Two a year are needed of the leg that joins a rover's left front beam to the foot plate of a steered wheel. With the middle of the beam's upright end face as datum, the joint there has four M5 screws at ±8 mm sideways and ±11 in height, sloping 9° down to the front, and two 6 mm pins at ±13.5 sideways, while the level foot plate lies 159 mm below, with four M5 screws on 20 mm sideways by 30 fore and aft and two 6 mm pins 20 apart sideways, centred 47 forward and 47 outboard. At the floor, 264 mm below, 47 forward and 162 outboard, the wheel pushes up with 196 N and pulls fore and aft with up to 170 N; the rover works in dry sand.

The foot lies 47 mm ahead of the beam's end and 159 below, a slope of about 16°. I lean the whole leg by that angle, so the middle of a 42 mm plate runs from the foot plate nearly to the centre of the joint. Behind the joint face some 23 mm of metal is left at mid-height, enough for M5 threads 12 mm deep and pins 9 deep.

It is milled from 6061 plate lying flat. The sole, the upright joint face and a sloping facet at the top are then cut on an angle plate.

A channel with 3 mm walls, open to the rear, lightens the slanting part. Bending is 196 × 0.162 = 32 N m sideways and 170 × 0.264 + 196 × 0.047 = 54 fore and aft. The channel is weakest at its upper end, where the cut for the joint face leaves it 34 mm deep, with section moduli of some 4,000 and 1,650 mm³: 8 + 33 = 41 MPa together, against a yield of 240 for 6061-T6. The pull also twists the leg with 170 × 0.162 = 28 N m. So the channel is short between solid ends, and the twist is to be measured.

CAD program (build123d, mm):

```python
"""Left front shin.

The origin lies on the sole, 159 below the middle of the joint face and 47 forward of it.
x runs outboard, y to the rear, and z up the leaning plate, 16 degrees off upright.
"""

from itertools import product as pairs
from math import cos, radians, sin, tan
from build123d import *

PITCH = {2: 0.4, 2.5: 0.45, 3: 0.5, 4: 0.7, 5: 0.8, 6: 1}
FRAME_DOWEL = (6, 16, 9)
FRAME_PRESS = FRAME_DOWEL[0] - 0.03
TOE_IN = 8
FOOT_TOP = 105
PAD_IN = 49
PAD_W = 34
PAD_SCREWS = (20, 30)
PIVOT_Z, BEAM_SLOPE = 336, 9
BEAM_H = 60
BEAM_W = 40
BEAM_END = 455
REAR_BEAM_X = 241
FRONT_BEAM_X = REAR_BEAM_X + BEAM_W
KNEE_COLLAR = 8
KNEE_SCREWS = (22, 16)
KNEE_DOWELS = 27
KNEE_Y = (BEAM_END + KNEE_COLLAR) * cos(radians(BEAM_SLOPE))
KNEE_RISE = (BEAM_END + KNEE_COLLAR) * sin(radians(BEAM_SLOPE))
SHIN_T, SHIN_BEND_R, KNEE_FACET, ANKLE = 42, 20, 40, 30
SHIN_WALL, KNEE_WALL = 3, 20
FRONT = dict(name="front", end=-1, x=FRONT_BEAM_X, reach=96, lean=16, bend=138, sole=47, toe=TOE_IN, phase=9)
UP, DOWN = (0, 0, 1), (0, 0, -1)


def at(origin, z=UP, x=None):
    """A place whose z points along z. A hole or a screw goes in against it."""
    return Location(Plane(origin, x_dir=x, z_dir=z))


def corners_of(size, z=0, way=UP, centre=(0, 0)):
    """Places at the corners of a rectangle."""
    return [at((centre[0] + i * size[0] / 2, centre[1] + j * size[1] / 2, z), way) for i, j in pairs((-1, 1), repeat=2)]


def moved(frame, places):
    return [frame * place for place in places]


class Bore(BasePartObject):
    """A round hole, from its (radius, depth) outline."""

    def __init__(self, outline):
        points = [(0, 0, -outline[0][1]), *((r, 0, -depth) for r, depth in outline)]
        if outline[-1][0]:
            points.append((0, 0, -outline[-1][1]))
        super().__init__(Solid.revolve(Face(Wire.make_polygon(points)), 360, Axis.Z), mode=Mode.SUBTRACT)


def bore(places, outline):
    with Locations(*places):
        Bore(outline)


def tap(places, size, depth, above=0):
    """A blind thread, with its tap drill three pitches deeper."""
    core, drilled = (size - PITCH[size]) / 2, depth + 3 * PITCH[size]
    bore(places, [(size / 2, -above), (size / 2, depth), (core, depth), (core, drilled), (0, drilled + core / tan(radians(59)))])


def pin_hole(places, d, depth):
    """Blind and reamed, 1 deeper than the pin goes."""
    bore(places, [(d / 2, 0), (d / 2, depth + 1), (0, depth + 1 + d / 2 / tan(radians(59)))])


PAD_DOWELS = [at((i * PAD_SCREWS[0] / 2, 0, 0), DOWN) for i in (-1, 1)]
KNEE_SEATS = [at((BEAM_END - 4, j * KNEE_SCREWS[0] / 2, k * KNEE_SCREWS[1] / 2), (-1, 0, 0)) for j, k in pairs((-1, 1), repeat=2)]
KNEE_FACE = Pos(BEAM_END + KNEE_COLLAR, 0, 0) * Rot(0, 0, BEAM_SLOPE) * at((0, 0, 0), (-1, 0, 0), UP)
KNEE_PINS = [KNEE_FACE * Pos(i * KNEE_DOWELS / 2, 0, 0) for i in (-1, 1)]


def beam_frame(x, end):
    """end: -1 for a front beam, 1 for a rear one."""
    slope = radians(BEAM_SLOPE)
    return at((x, 0, PIVOT_Z), (end, 0, 0), (0, end * cos(slope), end * sin(slope)))


def shin_frame(leg, x=0):
    """On the sole, under the middle of the beam; z runs up the shin."""
    return Pos(x, leg["end"] * (KNEE_Y + leg["sole"]), FOOT_TOP) * Rot(-leg["lean"], 0, 0)


leg = FRONT

end, lean, back = leg["end"], radians(leg["lean"]), shin_frame(leg).inverse()
sole, half, under = leg["reach"] - PAD_IN, BEAM_W / 2, -SHIN_T * tan(lean)
knee = back * Pos(0, end * KNEE_Y, PIVOT_Z + end * KNEE_RISE + BEAM_H / 2 / cos(radians(BEAM_SLOPE)))
top, outer, inner = knee.position.Z, sole + PAD_W / 2, sole - PAD_W / 2
corners = [(outer, under), (outer, ANKLE), (half, leg["bend"]), (half, top), (-half, top), (-half, leg["bend"] - 8), (inner, ANKLE - 7), (inner, under)]
with BuildPart() as shin:
    with BuildSketch(Plane.XZ.offset(-SHIN_T / 2)) as outline:
        Polygon(*corners, align=None)
        fillet([v for v in outline.vertices() if 1 < v.Y < top - 1], SHIN_BEND_R)
    extrude(amount=SHIN_T)
    with BuildSketch(Plane.XZ.offset(-SHIN_T / 2)) as channel:
        Polygon(*corners, align=None)
        offset(amount=-SHIN_WALL, kind=Kind.INTERSECTION)
        with Locations((0, ANKLE + 2)):
            Rectangle(2 * leg["reach"], top - BEAM_H - ANKLE - 12, align=(Align.CENTER, Align.MIN), mode=Mode.INTERSECT)
        fillet(channel.vertices(), 6.5)
    extrude(amount=SHIN_T - SHIN_WALL, mode=Mode.SUBTRACT)
    if lean:
        for place in (Rot(leg["lean"] + 180, 0, 0), knee * Rot(-90, 0, 0), knee * Rot(KNEE_FACET, 0, 0)):
            split(bisect_by=Plane(place), keep=Keep.BOTTOM)
    else:
        with BuildSketch(Plane.XZ.offset(-SHIN_T / 2)):
            with Locations((0, top - BEAM_H / 2 - SHIN_WALL)):
                RectangleRounded(BEAM_W - 2 * SHIN_WALL, BEAM_H, 6.5)
        extrude(amount=SHIN_T - KNEE_WALL, mode=Mode.SUBTRACT)
    for place in moved(beam_frame(0, end), KNEE_SEATS):
        way = Plane(place).z_dir
        tap([back * place * Pos(0, 0, (end * KNEE_Y - place.position.Y) / way.Y)], 5, 12, above=1)
    tap(moved(Rot(leg["lean"], 0, 0), corners_of(PAD_SCREWS, 0, DOWN, (sole, 0))), 5, 10)
    pin_hole(moved(back * beam_frame(0, end) * Rot(90 + 90 * end, 0, 0), KNEE_PINS) + moved(Rot(leg["lean"], 0, 0) * Pos(sole, 0, 0), PAD_DOWELS), FRAME_PRESS, FRAME_DOWEL[2])

result = shin.part
```
